This is the visible trim on the right flank of a robotic mower, behind the wheel. It closes a trapezoid field on the body and carries no load beyond knocks from shrubs and edging stones.

Datum: the lowest of three holes for 3.5 mm screws, which come from inside the body. The other two lie 28 mm higher, one 53 mm ahead and one 55 mm behind. The field's corners lie 105 mm ahead and 97 up, 112 behind and 86 up, 60 behind and 29 down, 55 ahead and 26 down.

The body's wall leans in 0.09 mm per mm of height and 0.075 mm per mm toward the tail. A raised frame round the field stands 4.5 mm off that wall and carries the panel's edge. Nothing may stand more than 25 mm off the wall. It lives in full sun and is hosed down. 60,000 a year.

The sun decides the material: ASA, moulded, with a wall of 3 mm measured along the pull. Square to the surface it is thinner on the slopes: about 1.6 mm near the ridge on the steep lower and front bevels, and on the scoop's lower side. ASA still fills that, but the lower bevel is the panel's weak spot against edging stones. The whole form follows the body's lean, so the panel keeps an even 19 mm from the wall at its ridge.

Its edge lands on the body's frame. From there a bevel rises 14.5 mm to the ridge, which stiffens the rim and gives the mould its draft. Inside the ridge the face is sunk 3.5 mm, and a long scoop goes 10.5 mm deep.

Three bosses reach back to the body's wall, so the screws pull against solid stops and do not bend the skin. Their cored holes end about 6 mm below the outer envelope, and no screw shows from outside. The panel opens toward the body, so one straight pull forms it without slides.

The model, in build123d:

```python
"""Right panel. x is to the mower's right, y forward, z up; the origin is on the ground under the drive axle.
The brief's datum, the lowest screw hole, meets the body's wall at (125.4, -181, 92)."""

import functools
import math
from build123d import *

SKIN = 3.0
PIN_DRAFT = 0.6
PILOT = {2.9: 2.3, 3.5: 2.8, 4.2: 3.3}
BOSS = {2.9: 6.2, 3.5: 7.2, 4.2: 8.4}
SIDE_X, SIDE_AT, SIDE_TAPER, SIDE_LEAN = 143, (-103, 173), 0.075, 0.09
SIDE_DEPTH = 19
PANEL_BASE = [(-76, 189, 20), (-293, 178, 18), (-241, 63, 20), (-126, 66, 18)]
PANEL_RIDGE = [(-90, 176.5, 13), (-274, 169.5, 12), (-231, 69, 15), (-130, 72, 13)]
PANEL_FACE = [(-99, 169, 6), (-260, 163, 6), (-221, 75.5, 9), (-138, 78, 8)]
SCOOP = [(-91, 175.7, 12), (-273, 168.8, 11), (-259, 135, 2), (-108, 136.5, 2)]
SCOOP_FLOOR = [(-121, 158, 5), (-243, 154, 5), (-241, 143.5, 2), (-124, 144, 2)]
PANEL_DEPTH = 14.5
PANEL_SCREWS = [(-128, 120), (-236, 120), (-181, 92)]


def tan(degrees):
    return math.tan(math.radians(degrees))


def outline(corners):
    """A closed wire through corners (x, y, z, radius)."""
    points, turns = [Vector(c[:3]) for c in corners], []
    for k, p in enumerate(points):
        a, b, r = (points[k - 1] - p).normalized(), (points[(k + 1) % len(points)] - p).normalized(), corners[k][3]
        half = math.acos(max(a.dot(b), -1)) / 2
        turns.append((p + a * (r / math.tan(half)), p + (a + b).normalized() * (r / math.sin(half) - r), p + b * (r / math.tan(half))) if r else (p,))
    edges = []
    for turn, following in zip(turns, turns[1:] + turns[:1]):
        edges += [Edge.make_three_point_arc(*turn)] if len(turn) > 1 else []
        edges.append(Edge.make_line(turn[-1], following[0]))
    return Wire(edges)


def inset(corners, by):
    """The outline moved inward."""
    way = math.copysign(1, sum(a[0] * b[1] - b[0] * a[1] for a, b in zip(corners, corners[1:] + corners[:1])))
    moved = []
    for k, (x, y, r) in enumerate(corners):
        a = (Vector(x, y) - Vector(corners[k - 1][:2])).normalized()
        b = (Vector(corners[(k + 1) % len(corners)][:2]) - Vector(x, y)).normalized()
        shift = way * by / (1 + a.dot(b))
        moved.append((x - (a.Y + b.Y) * shift, y + (a.X + b.X) * shift, r and max(r - by * way * math.copysign(1, a.cross(b).Z), 0.5)))
    return moved


def skin(*wires):
    return Solid.make_loft(wires, ruled=True)


def rectangle(x0, x1, y0, y1, r=0):
    return [(x1, y1, r), (x1, y0, r), (x0, y0, r), (x0, y1, r)]


def post(x, y, root, tip, d, draft=PIN_DRAFT, on=Plane.XY):
    """A round post or core pin, d across at its tip."""
    foot, high = Plane(on.from_local_coords((x, y, root)), x_dir=on.x_dir, z_dir=on.z_dir * (tip - root)), abs(tip - root)
    return Solid.make_cone(d / 2 + high * tan(draft), d / 2, high, foot) if draft else Solid.make_cylinder(d / 2, high, foot)


def pilot(x, y, mouth, floor, size, on=Plane.XY):
    """The cored hole for a thread-forming screw, with its lead-in."""
    way, r = math.copysign(1, floor - mouth), PILOT[size] / 2
    taper = lambda depth: r - (depth - 1.5 * size) * tan(PIN_DRAFT)
    profile = [(0, mouth - way), (r + 0.5, mouth - way), (r + 0.5, mouth), (taper(0.6), mouth + way * 0.6), (taper(abs(floor - mouth)), floor), (0, floor)]
    return turned(profile, x, y, on)


def turned(profile, x=0.0, y=0.0, on=Plane.XY):
    """A solid of revolution from its section (r, z) or (r, z, radius)."""
    section = outline([(*on.from_local_coords((x + p[0], y, p[1])), p[2] if len(p) > 2 else 0) for p in profile])
    return Solid.revolve(Face(section), 360, Axis(on.from_local_coords((x, y, 0)), on.z_dir))


def whole(shapes):
    return Compound(shapes.solids() if not isinstance(shapes, list) else [s for shape in shapes for s in shape.solids()])


def less(shape, *tools):
    return whole(shape.cut(*tools))


ABEAM = Plane.YZ


def side_x(y, z, depth):
    """The mower's flank leans in toward the top and the tail."""
    return SIDE_X + SIDE_TAPER * (y - SIDE_AT[0]) - SIDE_LEAN * (z - SIDE_AT[1]) - depth


def side_ring(corners, depth):
    return outline([(side_x(y, z, depth), y, z, r) for y, z, r in corners])


@functools.cache
def panel_form(depth):
    """The right side panel: bevelled frame, sunk face and scoop."""
    with BuildPart() as form:
        add(skin(side_ring(inset(PANEL_BASE, depth), PANEL_DEPTH + 2 * depth), side_ring(inset(PANEL_BASE, depth + 0.4), PANEL_DEPTH - 2.5 + 0.4 * depth), side_ring(inset(PANEL_RIDGE, 0.1 * depth), depth)))
        add(skin(side_ring(inset(PANEL_RIDGE, 1.6 + 0.2 * depth), depth - 0.3), side_ring(inset(PANEL_FACE, -0.3 * depth), 3.5 + depth)), mode=Mode.SUBTRACT)
        add(skin(side_ring(inset(SCOOP, 0.2 * depth), depth - 0.4), side_ring(inset(SCOOP_FLOOR, -0.3 * depth), 10.5 + depth)), mode=Mode.SUBTRACT)
    return form.part


def behind_panel(depth):
    return Solid.extrude(Face(side_ring(rectangle(-340, -30, 20, 240), depth)), (-120, 0, 0))


@functools.cache
def make_right_panel():
    with BuildPart() as panel:
        add(panel_form(0))
        add(panel_form(SKIN), mode=Mode.SUBTRACT)
        # Screw bosses
        add(less(whole([post(y, z, side_x(y, z, 5), side_x(y, z, SIDE_DEPTH + 1), BOSS[3.5], on=ABEAM) for y, z in PANEL_SCREWS]), behind_panel(SIDE_DEPTH - 0.02)))
        add([pilot(y, z, side_x(y, z, SIDE_DEPTH), side_x(y, z, 6), 3.5, ABEAM) for y, z in PANEL_SCREWS], mode=Mode.SUBTRACT)
    return panel.part


result = make_right_panel()
```
